Four of these in each belt pulley carry the rollers that pass torque from a sliding sleeve to a post, which makes 80,000 a year. Measured outward from the post's axis, each sits in a blind radial hole, 7.00 mm across from 14 to 20 mm with an 8 mm countersink, and carries a roller of 7.00 mm bore between 20 and 24.3 mm, which loads it with up to 1,370 N at 22.3 mm. A steel cover of 25.05 mm inside radius slides 20 mm and turns 45° over its outer end and is all that keeps it in; it works in grease and must go in and come out by hand.

The cover does the retaining, so the pin needs no head, thread or groove. It is a plain cylinder, cold formed in 100Cr6, hardened and ground to 6.97 mm. That leaves 0.03 mm of play in the hole and in the roller.

The load acts about 2.8 mm outside the full hole. Bending stress is 1,370 × 2.8 / 33 = about 115 MPa, so the hardness is there for wear under the roller, not for strength.

At 10.8 mm long, the pin ends at 24.8 mm radius, 0.25 mm short of the cover. When speed throws it out, it rubs. Its end is therefore domed by 0.3 mm, a radius of about 20 mm. That is tighter than the cover's 25 mm, so the middle touches and no edge scrapes. A 0.5 mm chamfer on the inner end finds the hole.

The model, in FreeCAD:

```python
"""Cam pin. Z points outward from its inner end, which sits 14 mm from the post's axis."""

import math

import FreeCAD as App
import Part
from FreeCAD import Vector

EDGE = 0.5  # chamfer of the inner end
PIN_D = 7
PIN_PLAY = 0.03
PIN_L, PIN_DOME = 10.8, 0.3  # the domed end runs on the cover

r = (PIN_D - PIN_PLAY) / 2
dome_r = (r**2 + PIN_DOME**2) / (2 * PIN_DOME)
dome_mid = Vector(r / 2, 0, PIN_L - dome_r + math.sqrt(dome_r**2 - (r / 2) ** 2))

rim = Vector(r, 0, PIN_L - PIN_DOME)
tip = Vector(0, 0, PIN_L)
sides = Part.makePolygon([tip, Vector(0, 0, 0), Vector(r - EDGE, 0, 0), Vector(r, 0, EDGE), rim])
dome = Part.Arc(rim, dome_mid, tip).toShape()
profile = Part.Face(Part.Wire(sides.Edges + [dome]))

result = profile.revolve(Vector(0, 0, 0), Vector(0, 0, 1), 360)
Part.show(result)
```
